- End contact for one AAA cell in a toy's remote; it passes the current on to a soldered lead.
- Datum: the inner corner where the compartment's end wall meets its roof, on the cell's centreline.
- The cell's axis lies 5.15 mm below the roof. The next cell is 11 mm to the side, and its contact must not touch this one.
- The compartment is 10.7 mm deep, to its door.
- The roof is 1.5 mm thick, with a slot of 3.4 x 0.6 mm along the end wall. Behind it is free space for the lead.
- One of the two contacts has a 4 mm coil spring soldered to it; the other meets the cell's plus pole.
- Spring force 3.7 N, current 40 mA.
- 200,000 a year.

The end wall backs the contact, so a flat plate is enough. It is 9.4 mm wide, which leaves 1.6 mm to its neighbour, and 10 mm high, so it covers the cell's axis and stays clear of the door.

A tab, 3.2 mm wide and 5.5 mm long, goes up through the slot and is bent over by 70 degrees behind the roof. That fixes the plate without a screw. A 1 mm eye, 4 mm up the tab, lies beyond the bend, where the lead can be hooked in and soldered.

Brass C260, 0.4 mm thick, bends round its own thickness and carries 40 mA with ease. It is plated with nickel, for a clean contact face. At this volume it is blanked in a stamping tool, and the only forming is the bend at assembly.

CAD program (build123d, mm):

```python
"""Terminal."""

import math
from build123d import *

BOX_WALL = 1.5
CONTACT_T, CONTACT_W, CONTACT_H, CONTACT_TAB = 0.4, 9.4, 10, (3.2, 5.5)
TAB_BEND = 70
TAB_R = 0.4
EYE_Y = 4
EYE_D = 1


def across(half):
    """The whole outline of a half that lies at x >= 0."""
    return half + [(-p[0], *p[1:]) for p in half[::-1] if p[0]]


def outline(corners, z=0, grow=0):
    """A face at height z with rounded corners, its sides moved outward by grow."""
    points = [Vector(c[0], c[1], z) for c in corners]
    way = math.copysign(1, sum(a.cross(b).Z for a, b in zip(points, points[1:] + points[:1])))
    arcs = []
    for k, p in enumerate(points):
        a, b = (p - points[k - 1]).normalized(), (points[(k + 1) % len(points)] - p).normalized()
        turn = math.atan2(a.cross(b).Z, a.dot(b))
        if abs(turn) < 1e-6:
            continue
        p = p + Vector(a.Y + b.Y, -a.X - b.X) * (way * grow / (1 + a.dot(b)))
        r = corners[k][2] and max(corners[k][2] + math.copysign(1, turn * way) * grow, 0.2)
        reach = r * math.tan(abs(turn) / 2)
        arcs.append((p - a * reach, p + (b - a).normalized() * (r / math.cos(turn / 2) - r), p + b * reach) if r else (p,))
    edges = []
    for arc, after in zip(arcs, arcs[1:] + arcs[:1]):
        edges += [Edge.make_three_point_arc(*arc)] if len(arc) > 1 else []
        edges.append(Edge.make_line(arc[-1], after[0]))
    return Face(Wire(edges))


def tab_corners(x):
    half = CONTACT_TAB[0] / 2
    return [(x + u, v, r) for u, v, r in across([(half, 0, 0.2), (half, CONTACT_TAB[1], 0.5)])]


def terminal_outline():
    w = CONTACT_W / 2
    return [(w, -CONTACT_H, 0.5), (w, 0, 0.5), *tab_corners(0), (-w, 0, 0.5), (-w, -CONTACT_H, 0.5)]


def flat_contact(corners, eye=False):
    with BuildPart() as plate:
        extrude(outline(corners), CONTACT_T, dir=(0, 0, 1))
        if eye:
            with Locations((0, EYE_Y)):
                Hole(EYE_D / 2)
    return plate.part


def tab_end():
    """Takes the end of a tab from the flat to where it lies once bent."""
    allowance = math.radians(TAB_BEND) * (TAB_R + CONTACT_T / 2)
    return Location((0, BOX_WALL, -TAB_R), (-TAB_BEND, 0, 0)) * Pos(0, -BOX_WALL - allowance, TAB_R)


flat = flat_contact(terminal_outline(), eye=True)

root = Plane((0, BOX_WALL, 0), z_dir=(0, 1, 0))
with BuildPart() as ends:
    add(flat.moved(tab_end()))
    split(bisect_by=Plane(Location((0, BOX_WALL, -TAB_R), (-TAB_BEND - 90, 0, 0))))
with BuildPart() as plate:
    add(flat)
    split(bisect_by=root, keep=Keep.BOTTOM)
    revolve(plate.faces().group_by(Axis.Y)[-1], Axis((0, BOX_WALL, -TAB_R), (-1, 0, 0)), TAB_BEND)
    add(ends.part)

result = plate.part
```
